A fan in a wall-climbing robot sucks air from a chamber between body and facade. Design that chamber. The origin is its middle on the body's back plate, y up, depth toward the facade, mm.

- Back plate: M4 threads at (0, −115), (0, 103), (±98, −50), (±98, 60), reached from the facade side. The 90 mm fan inlet is at (36, −56), or mirrored.
- Floating skirt frame: inside 217 × 223, corner radius 22.5, centred at (0, 34), sealed by a pile strip 2.5 thick. At rest it covers depths 64 to 102, and its rim turns inward from 99. It may move back by 2.
- The frame hangs on four 8 mm rods at (±93, −26) and (±93, 94), with 13 mm heads whose undersides lie at depth 39. It must stop after moving 26 outward, and may tilt slightly.
- Springs round the rods push it outward.
- Suction: up to 3 kPa.
- Rain; 40 a year.

The chamber joins a flat plate to a sliding frame that sits 34 mm higher. Printed PA12 makes that sloping box in one piece, with 2.5 mm walls; where the top and bottom walls lean, they are 2.2 mm thick.

The walls lean for the first 60 mm of depth, then run straight from 60 to 97 mm. This straight neck measures 212 × 218 mm, which leaves the pile strip its 2.5 mm inside the frame.

Suction pulls the neck's long walls inward, and that would open the seal. A 4 mm rib inside the neck holds them out. It lies at depth 65, so the rods' heads land on it after exactly 26 mm, and the springs push against its other face. Its 8.6 mm holes are short and wide enough for the frame to tilt.

Six lugs, 4 mm thick, take the M4 screws. The rib covers the four side lugs, so it has 9 mm holes there for the driver.

The lug at (0, −115) lies outside the box. By itself it would overlap the leaning wall by only 1.5 mm at the plate, and by nothing beyond 2.6 of its 4 mm. A web 14 mm wide and 4 mm thick therefore joins it to the wall. The web leans with the wall and ends within it, so it doesn't dam the water inside.

Rain that gets in gathers at the back plate, because the lower wall falls toward it. Without a drain it would stand 5.5 mm deep there, then spill into the fan inlet. A notch in the lower wall's edge at x = 20, 8 mm wide and 6 mm deep, lets it run out down the plate, so the box empties when the fan stops. At 3 kPa the notch lets in about 2 l/s of air.

While the fan runs, the box can't drain: 3 kPa holds up 306 mm of water. What gathers then still goes through the fan, so the fan's designer is asked for a motor that stands spray.

The part in CadQuery (millimetres):

```python
"""Suction chamber. x and y are the brief's, but z runs from the facade toward the body: the back plate's face is at z = 140, so the brief's depth is 140 - z."""

import cadquery as cq

CLEAR = {2.5: 2.9, 3: 3.4, 4: 4.5, 5: 5.5, 6: 6.6, 8: 9.0}
BACK = 140
QUARTERS = ((1, 1), (-1, 1), (-1, -1), (1, -1))
CHAMBER = (212, 218)
CHAMBER_R = 20
CHAMBER_T = 2.5
CHAMBER_LEAN = 34
CHAMBER_NECK = (43, 80)
LUG_D = 15
LUG_T = 4
LUG_WEB = 14  # width of the web that joins the lowest lug to the leaning wall
DRAIN = (20, 8, 6)  # a notch in the lower wall's edge at the plate: x, width, depth
NECK_RIB, RIB_ACCESS_D = (21, 12), 9  # a rib inside the neck: its width along the sides and along the ends, and the driver's way through it to the lugs
CHAMBER_LUGS = ((0, -115), (0, 103), (-98, -50), (98, -50), (-98, 60), (98, 60))
FRAME_Z = 38
FRAME_RIM = (6, 3)
SKIRT_REACH = 26  # the skirt frame moves this far outward from rest before it stops
ROD = (8, 60)
RODS_AT = (93, 60)
ROD_EYE = (16, 4, 8.6)


def discs(points, d, z, height):
    return cq.Workplane("XY").workplane(offset=z).pushPoints(points).circle(d / 2).extrude(height)


def pad(w, h, r, z, height):
    return (
        cq.Workplane("XY", origin=(0, CHAMBER_LEAN, z))
        .rect(w, h)
        .extrude(height)
        .edges("|Z")
        .fillet(r)
    )


def chamber_mouth(z, height, grow=0):
    return pad(CHAMBER[0] + 2 * grow, CHAMBER[1] + 2 * grow, CHAMBER_R + grow, z, height)


ROD_POINTS = [(sx * RODS_AT[0], CHAMBER_LEAN + sy * RODS_AT[1]) for sx, sy in QUARTERS]
ROD_SEAT = FRAME_Z + FRAME_RIM[1]
EYE_Z = ROD_SEAT + ROD[1] - SKIRT_REACH - ROD_EYE[1]


def neck_rib():
    """Holds the neck out against the suction, so that its pile strip stays shut, and carries the guide rods' eyes."""
    t = ROD_EYE[1]
    return (
        chamber_mouth(EYE_Z, t, -CHAMBER_T / 2)
        .cut(pad(CHAMBER[0] - 2 * NECK_RIB[0], CHAMBER[1] - 2 * NECK_RIB[1], CHAMBER_R, EYE_Z, t))
        .cut(discs(ROD_POINTS, ROD_EYE[2], EYE_Z, t))
        .cut(discs(CHAMBER_LUGS, RIB_ACCESS_D, EYE_Z, t))
    )


(low, high), slant = CHAMBER_NECK, cq.Vector(0, -CHAMBER_LEAN, BACK - CHAMBER_NECK[1])
(lug_x, lug_y), root = CHAMBER_LUGS[0], (CHAMBER_T - CHAMBER[1]) / 2  # the lowest lug, and the middle of the lower wall at the plate

neck = chamber_mouth(low, high - low).cut(chamber_mouth(low, high - low, -CHAMBER_T))
leaning_wall = cq.Workplane(obj=cq.Solid.extrudeLinear(neck.faces(">Z").val(), slant))

# the web leans with the wall, so that it doesn't stand in the water's way inside
web_shift = -LUG_T * slant.y / slant.z
web = (
    cq.Workplane("YZ", origin=(lug_x, 0, 0))
    .polyline([
        (lug_y, BACK),
        (root, BACK),
        (root + web_shift, BACK - LUG_T),
        (lug_y + web_shift, BACK - LUG_T),
    ])
    .close()
    .extrude(LUG_WEB / 2, both=True)
)

drain = (
    cq.Workplane("XZ", origin=(DRAIN[0], 0, BACK))
    .rect(DRAIN[1], 2 * DRAIN[2])
    .extrude(CHAMBER[1])
)

chamber = (
    leaning_wall
    .union(neck)
    .union(neck_rib())
    .union(discs(CHAMBER_LUGS, LUG_D, BACK, -LUG_T))
    .union(web)
    .cut(discs(CHAMBER_LUGS, CLEAR[4], BACK, -LUG_T))
    .cut(drain)
)

result = chamber
```
